- Seats the first coil of a prosthetic hand's closing spring on the turning pulley, and keeps a link from sliding off its pin.
- Heights count from the chassis face.
- Pulley bush: 7.4 mm sleeve from 7.8 to 20.9, with an 8.5 mm shoulder at 7.8.
- Axle head: fixed, 9 mm across, its underside at 21.0.
- Crank pin: 3.96 mm, 11 mm from the axis, up to 12.9. It turns with the pulley.
- Drive link: top face at 7.66. Its 5.5 mm bush round the crank pin stands up to 8.76.
- Spring: wire 3.6 mm deep and 1.3 mm high, coil 30 mm inside. Its end turns inward round a knee of 5.4 mm inside radius, centred 9.6 mm from the axis and 17.5° anticlockwise from the pin, seen from the axle's head. After the knee it runs 7.2 mm straight on.
- The hook's pull, up to 330 N, must go into the steel pin. The first coil leans inward under load.
- Light; 500 a year.

This piece guides and supports, while the steel pin takes the hook. That allows acetal: light, and slippery under a coil that shifts at each stroke. It is turned from rod, then milled.

- **Flange:** 36 mm across and 1 mm thick, under the first coil. Its lower face is 0.15 mm above the drive link, so it also keeps the link on.
- **Drum:** 28.5 mm across, 5 mm high. The coil is 0.75 mm clear all round until it leans on it.
- **Notch:** lets the hook in, round a nose 0.3 mm smaller than the knee. The pin stands 0.3 mm out of that nose, so the hook bears on steel.
- **Recess:** 6.1 mm across and 1.1 mm deep, for the link's bush.
- **Hub:** 10 mm across, up to 0.1 mm under the axle's head, so the spacer can't climb.

Three 6.5 mm holes save weight, placed where the coil doesn't lean.

The model, in CadQuery:

```python
"""Spring spacer. The crank pin turns it with the pulley. Its flange seats the spring and keeps the drive link on; the hook goes down its notch.

Z = 0 is the flange's lower face, 7.81 mm above the chassis face; Z points to the axle's head, and the coil ends on the X axis."""

import math
import cadquery as cq


def polar(radius, angle, centre=(0, 0)):
    return centre[0] + radius * math.cos(math.radians(angle)), centre[1] + radius * math.sin(math.radians(angle))


RUN = 0.04  # a journal under its reamed bore
SLIP = 0.1  # a drilled hole over what it locates
END_PLAY, LINK_PLAY, FINGER_PLAY = 0.1, 0.15, 0.25  # a side: of turned pieces, of a link, and of the finger pair with its two sheets
EDGE = 0.3  # lead-in chamfers
CRANK_R = 11
GAP = 26
STRIP_T = 1.9
DIGIT_T = 4.76
FLANGE = 0.6
LINK_BUSH_D, LINK_BUSH = 5.5, 3  # ISO 3547 wrapped bush, 4 x 5.5 x 3; it stands out of its link toward the thumb
MIDDLE_LAYER = FINGER_PLAY + FLANGE
INDEX_LAYER = GAP - MIDDLE_LAYER - DIGIT_T
COUPLING_LAYER = INDEX_LAYER - LINK_PLAY - STRIP_T
DRIVE_LAYER = GAP - COUPLING_LAYER - STRIP_T
DRUM_LAYER = DRIVE_LAYER + STRIP_T + LINK_PLAY
PULLEY_SLEEVE_D = 7.4
PIN_D = 4
WIRE_DEPTH = 3.6
COIL_R = 16.8
KNEE_R = 7.2
HOOK = 7.2
AXLE_HEAD = 1.2
ANCHOR_SEAT = 3.7
DRUM_D, DRUM_LENGTH, DRUM_HUB_D, DRUM_FLANGE_D, DRUM_FLANGE, NOTCH_WIDTH, NOTCH_PLAY = 28.5, 5, 10, 36, 1, 4.4, 0.3
DRUM_WINDOW_D, DRUM_WINDOWS = 6.5, [polar(9, angle) for angle in (45, 165, 220)]  # none where the first coil leans on the drum
KNEE_X, KNEE_INSIDE = COIL_R - KNEE_R, KNEE_R - WIRE_DEPTH / 2
HOOK_LEAD = math.degrees(math.acos((CRANK_R ** 2 + KNEE_X ** 2 - (KNEE_INSIDE - (PIN_D - RUN) / 2) ** 2) / (2 * CRANK_R * KNEE_X)))  # the crank pin lies in the hook's knee
ANCHOR_LAYER = GAP - END_PLAY - ANCHOR_SEAT
HEAD_LAYER = ANCHOR_LAYER - AXLE_HEAD  # the axle's head keeps bush and spacer down, and the cover keeps the axle


def drilled(diameter, depth):
    """What a 118 degree drill takes out, from Z = 0 up to the depth of its full diameter."""
    return (
        cq.Workplane("XZ")
        .polyline([(0, 0), (diameter / 2, 0), (diameter / 2, depth), (0, depth + 0.3 * diameter)])
        .close()
        .revolve(360, (0, 0, 0), (0, 1, 0))
    )


def hook_notch(play):
    """The room for a hook whose coil ends on the X axis, clockwise; play: what it leaves inside the hook's knee."""
    nose, corner = KNEE_INSIDE - play, NOTCH_WIDTH / 2
    return (
        cq.Workplane("XY", origin=(0, 0, DRUM_FLANGE))
        .moveTo(KNEE_X + nose, 0)
        .lineTo(KNEE_X + nose, corner)
        .lineTo(DRUM_FLANGE_D, corner)
        .lineTo(DRUM_FLANGE_D, -nose - NOTCH_WIDTH)
        .lineTo(KNEE_X - HOOK, -nose - NOTCH_WIDTH)
        .threePointArc((KNEE_X - HOOK - corner, -nose - corner), (KNEE_X - HOOK, -nose))
        .lineTo(KNEE_X, -nose)
        .threePointArc(polar(nose, -45, (KNEE_X, 0)), (KNEE_X + nose, 0))
        .close()
        .extrude(GAP)
    )


DRUM_PIN = polar(CRANK_R, -HOOK_LEAD)
DRUM_RECESS_D, DRUM_RECESS = LINK_BUSH_D + 2 * NOTCH_PLAY, LINK_BUSH - STRIP_T

blank = (
    cq.Workplane("XY")
    .circle(DRUM_FLANGE_D / 2)
    .extrude(DRUM_FLANGE)
    .faces(">Z")
    .workplane()
    .circle(DRUM_D / 2)
    .extrude(DRUM_LENGTH)
    .faces(">Z")
    .workplane()
    .circle(DRUM_HUB_D / 2)
    .extrude(HEAD_LAYER - END_PLAY - DRUM_LAYER - DRUM_FLANGE - DRUM_LENGTH)
    .faces("<Z or >Z")
    .edges()
    .chamfer(EDGE)
)

result = (
    blank.faces(">Z")
    .workplane(origin=(0, 0, 0))
    .hole(PULLEY_SLEEVE_D + SLIP)
    .pushPoints([DRUM_PIN])
    .hole(PIN_D + SLIP)
    .pushPoints(DRUM_WINDOWS)
    .hole(DRUM_WINDOW_D)
    .cut(hook_notch(NOTCH_PLAY))
    .cut(drilled(DRUM_RECESS_D, DRUM_RECESS).translate((*DRUM_PIN, 0)))  # for the end of the link's bush
)
```
